Two M6 cap screws of glass-filled PPS, a plastic, 16 mm apart, hold the arm of an induction head to an 18 mm plywood wall. Their heads are 10 mm across and sit on the inside of the wall. When the head is pushed they pull with 1,550 N together, and would sink into the wood. Your part goes between.

Room, from the midpoint between the screws: 12 mm up to the lid; 48 mm to the left, where a sensor sits. Below, at ±10 mm across and 13.5 mm down, two copper tubes pass through sealed holes of 8 mm. They carry 1,500 A of induction current, which heats any metal close by.

The screws are 35 mm long and need at least 10 mm of thread in the arm. Damp is possible. 6 a year.

Steel or aluminium would heat next to those tubes, so the plate is phenolic laminate, which is stiff and doesn't mind damp. It is routed from 5 mm sheet. The screws then keep 35 − 18 − 5 = 12 mm for the arm.

The heads alone would bear on some 89 mm², with 17 MPa, too much for plywood across its face. A plate of 56 by 18 mm has about 930 mm² left after its holes. Evenly spread, that is 1.7 MPa.

The height of 18 mm is what fits: the lower edge clears the tubes' holes by 0.5 mm, and the upper one the lid by 3 mm. So the area comes from the width. Two 6.6 mm holes, 8 mm either side of the middle, pass the screws, and the corners are rounded by 4 mm.

The part in build123d (millimetres):

```python
"""Stem backing. Spreads the pull of the stem's screws over the plywood."""

from build123d import *

CLEAR = {3: 3.4, 4: 4.5, 5: 5.5, 6: 6.6, 10: 10.5, 12: 13}
STEM_SCREW_X = 8
BACKING_SIZE, BACKING_T = (56, 18), 5


def holes(points, d):
    """Round holes in the open sketch."""
    with Locations(*points):
        Circle(d / 2, mode=Mode.SUBTRACT)


with BuildPart() as plate:
    with BuildSketch():
        RectangleRounded(*BACKING_SIZE, 4)
        holes([(s * STEM_SCREW_X, 0) for s in (-1, 1)], CLEAR[6])
    extrude(amount=BACKING_T)

result = plate.part
```
